Please design the low front member that joins the two end frames of a workbench and supports the front of its tool cabinet.

The legs' facing sides are 665 mm apart. Each leg is 70 wide and 35 thick in the direction of the span, and may be recessed and bored to suit you. The cabinet's floor rests on your piece with its underside 136 above the ground. Your front face lies flush with the cabinet's front, 22 forward of the legs' centre line.

It carries 220 N, taken at mid-span. Planing also racks the frame along the bench, year after year, and the wood shrinks each winter, so the joint must be one that can be tightened again. Quantity: 1,500 a year.

The joint matters more here than the bending. The stretcher is a pine bar, 28 × 36 mm and 681 long, so each end enters a leg by 8 mm. The housing stops it twisting, and drawing its end hard against the leg resists racking.

Each end is bored 9 mm for an M8 × 120 bolt through the leg. The bolt pulls on a steel cross dowel in a 12.2 mm hole, 83 from the end, and can be tightened again after the wood shrinks. The end bore is 99 deep, 6 more than the bolt needs. The cross hole is drilled from below and stops 7.5 short of the top, so the cabinet rests on unbroken wood.

At mid-span 220 N gives 36.6 Nm, or 6 MPa. The long edges have a 5 mm radius, so that they fit a routed pocket without squaring its corners.

The part in CadQuery (millimetres):

```python
"""Front stretcher."""

import cadquery as cq

FIT = 0.2
TRESTLE_T = 35
LEFT_Y = 125
FAR_Y = 825
STRETCHER_T = 28
STRETCHER_R = 5
HOUSING = 8
FRONT_STRETCHER_H = 36
BOLT_L, BOLT_HOLE, BARREL_D, BARREL_L = 120, 9, 12, 20  # M8 connector bolt and cross dowel
BARREL_AT = BOLT_L - 10
CABINET_Y = LEFT_Y + TRESTLE_T
SPAN = FAR_Y - CABINET_Y


def stretcher(h):
    """Lies along y, about its own middle."""
    half = SPAN / 2 + HOUSING
    bolt_depth = BOLT_L - TRESTLE_T + HOUSING + 6
    barrel_y = SPAN / 2 + TRESTLE_T - BARREL_AT
    return (
        cq.Workplane("XY")
        .box(STRETCHER_T, 2 * half, h)
        .edges("|Y")
        .fillet(STRETCHER_R)
        .faces("<Y")
        .workplane(origin=(0, 0, 0))
        .hole(BOLT_HOLE, bolt_depth)
        .faces(">Y")
        .workplane(origin=(0, 0, 0))
        .hole(BOLT_HOLE, bolt_depth)
        .faces("<Z")
        .workplane(origin=(0, 0, 0))
        .pushPoints([(0, -barrel_y), (0, barrel_y)])
        .hole(BARREL_D + FIT, (h + BARREL_L + 1) / 2)
    )


result = stretcher(FRONT_STRETCHER_H)
```
